This wheel carries a rubber tyre on a robot that climbs steel hulls. Two share each driven axle, one on either side of a leg.

Distances are outward from the leg's side.

- Tyre: moulded onto the wheel, 230 mm bore, from 7 to 59.
- Axle: 30 mm. A bought locking sleeve, 30 x 41, grips the wheel between 17 and 45. Its 57 mm flange and six screws lie outside that and need a key from outside.
- A bearing carrier, up to 112 mm across, stands up to 14 out from the leg with its screw heads.
- With the other wheel off the plate, one wheel takes the whole 330 N m peak torque and 5.4 kN toward the hull.
- Water, paint chips and grit must not collect in it. Hands touch it when it is changed.
- 400 a year.

One wheel may have to carry everything, so I check it alone. It is turned from aluminium 6061, and the windows are then milled.

The rim is 230 mm across, 52 wide and 8 thick. On the leg's side the web is set back 10 mm, because the bearing carrier reaches 7 into the wheel; 3 stay clear. The hub, 66 across and 28 long, leaves 12.5 mm of wall round the sleeve.

Six spokes, 12 wide and 17 thick, join hub and rim. At peak torque each takes 330 / 0.103 / 6 = 534 N at its outer end, so 534 × 64 / 408 = 84 MPa at the hub. The full 5.4 kN on one spoke adds 26 MPa, and up to 70 for its 7.5 mm offset from the tyre's middle.

The windows between them let water and grit through. Their corners have R10.5 and their edges a 0.5 chamfer for hands.

The part in CadQuery (millimetres):

```python
"""Wheel. z = 0 is its side toward the leg, 7 out from the leg's side, and z points outward."""

import math
import cadquery as cq

LEAD_IN = 1
HAND_CHAMFER = 0.5  # on the edges that a hand meets, where a piece is too large to tumble

WHEEL_W = 52
RIM_D = 230
RIM_BORE = 214
HUB_D = 66
HUB_BORE = 41  # locking sleeve 30 x 41
HUB_FROM = 10
HUB_TO = 38
SPOKE_TO = 27
SPOKES = 6
SPOKE_W = 12
WINDOW = (78, 206, 10.5)  # inner and outer diameter, corner radius
WHEEL_OUTLINE = [
    (RIM_D / 2, 0),
    (RIM_D / 2, WHEEL_W),
    (RIM_BORE / 2 + LEAD_IN, WHEEL_W),
    (RIM_BORE / 2, WHEEL_W - LEAD_IN),
    (RIM_BORE / 2, SPOKE_TO),
    (HUB_D / 2, SPOKE_TO),
    (HUB_D / 2, HUB_TO - HAND_CHAMFER),
    (HUB_D / 2 - HAND_CHAMFER, HUB_TO),
    (HUB_BORE / 2 + LEAD_IN, HUB_TO),
    (HUB_BORE / 2, HUB_TO - LEAD_IN),
    (HUB_BORE / 2, HUB_FROM + LEAD_IN),
    (HUB_BORE / 2 + LEAD_IN, HUB_FROM),
    (RIM_BORE / 2, HUB_FROM),
    (RIM_BORE / 2, LEAD_IN),
    (RIM_BORE / 2 + LEAD_IN, 0),
]


def wheel_windows():
    return (
        cq.Sketch()
        .circle(WINDOW[1] / 2)
        .circle(WINDOW[0] / 2, mode="s")
        .parray(RIM_D / 4, 90, 360, SPOKES)
        .rect(RIM_D / 2, SPOKE_W, mode="s")
        .reset()
        .clean()
        .vertices()
        .fillet(WINDOW[2])
        .reset()
    )


def on_window_rim(edge):
    c = edge.Center()
    on_face = min(abs(c.z - HUB_FROM), abs(c.z - SPOKE_TO)) < 0.01
    return on_face and math.hypot(c.x, c.y) > HUB_D / 2


wheel = cq.Workplane("XZ").polyline(WHEEL_OUTLINE).close().revolve(360, (0, 0, 0), (0, 1, 0))
wheel = wheel.cut(cq.Workplane("XY").placeSketch(wheel_windows()).extrude(WHEEL_W))
wheel = wheel.edges().filter(on_window_rim).chamfer(HAND_CHAMFER)

result = wheel
```
